Along the top inside edge of each side wall of a light robot hull, the removable deck needs something to be fastened to. The wall is only 2 mm thick.

Take x from the drive axle, rearward. The wall's inner face is straight from x −108 to x 188, where the hull turns inward at 45°. A cross beam against the front wall ends at x −101. Two bulkheads cross the line and leave an opening 7.2 mm wide and 7.2 mm high in the corner under the deck. The deck is 2 mm thick, and its 2 mm self-cutting screws, 8 mm long, stand at x −18 and x 140, 3.5 mm in from the wall. If someone lifts the robot by its deck, each screw pulls with about 6 N. Two are needed a year, one per side.

A wood screw needs wood all round it, and the wall's edge is no wider than the screw. A strip of spruce, 7 × 7 mm, gives it: the 8 mm screw passes the 2 mm deck and holds in about 6 mm of wood, and its point stays inside.

The square section fills the bulkheads' openings with 0.2 mm to spare, and gives one full face to glue to the wall. The strip is sawn to 286 mm, from the front beam at x −101 to x 185. That stops 3 mm before the hull turns, so its end can stay square.

Two 1.2 mm pilot holes go right through at x −18 and x 140, on the strip's centre line. They keep a 2 mm screw from splitting so thin a piece, and they guide it when the deck is refitted.

The model, in CadQuery:

```python
"""Side beam."""

import cadquery as cq

PLY = 2
BEAM = 7
FRONT = -110
KNEE = 188
SIDE_SCREWS_X = (-18, 140)
PILOT = 1.2

SIDE_BEAM_X = (FRONT + PLY + BEAM, KNEE - 3)


def beam(x0, x1, pilots=()):
    body = (
        cq.Workplane("XY")
        .center((x0 + x1) / 2, 0)
        .box(x1 - x0, BEAM, BEAM, centered=(True, True, False))
    )
    if pilots:
        bores = (
            cq.Workplane("XY")
            .pushPoints([(x, 0) for x in pilots])
            .circle(PILOT / 2)
            .extrude(BEAM)
        )
        body = body.cut(bores)
    return body


result = beam(*SIDE_BEAM_X, SIDE_SCREWS_X)
```
